At each end of its 20 mm stroke a 32 mm air cylinder needs a soft stop on the piston, 2,000 pieces a year, alike for both ends. One sits round the 16 mm piston rod, the other on a 16 mm neck, 2 mm long, behind a 17 mm collar; each has 2 mm between its seat and the face that it meets, which is flat from 18.6 mm diameter outward at the rear end. It must absorb 0.29 J on top of 804 N of thrust with no more than 0.5 mm of give, stay in place without glue, and let air reach the piston while it is pressed against the cover.

The energy has to go into a ring only 2 mm thick, so the material must be stiff and tough: TPU of 95 Shore A. At an estimated give of 0.4 mm the stop force is 3.1 kN, about 10 MPa on the ring's smallest contact. The give is to be tested.

The ring is 28 mm across. Its 15.6 mm hole is smaller than rod and neck, so it holds itself by stretch, and it can still be pulled over the 17 mm collar.

A plain ring would seal against the cover and shut the air off from part of the piston. Three radial grooves, 2 mm wide and 0.8 deep, let it in under the seated face.

Two thousand equal pieces justify a simple two-plate mould. It parts at the plain face, so the grooves release along the pull.

The model, in build123d:

```python
"""Bumper."""

from build123d import *

BUMPER_D, BUMPER_ID, BUMPER_T = 28, 15.6, 2  # urethane, 95 Shore A, stretched over the rod and the holder's neck
VENTS, VENT_W, VENT_DEPTH = 3, 2, 0.8
UP = (Align.CENTER, Align.CENTER, Align.MIN)
DOWN = (Align.CENTER, Align.CENTER, Align.MAX)

with BuildPart() as bumper:
    Cylinder(BUMPER_D / 2, BUMPER_T, align=UP)
    Hole(BUMPER_ID / 2)
    with Locations((0, 0, BUMPER_T)), PolarLocations(BUMPER_D / 2, VENTS):  # let the air under the seated face
        Box(BUMPER_D / 2, VENT_W, VENT_DEPTH, align=DOWN, mode=Mode.SUBTRACT)

result = bumper.part
```
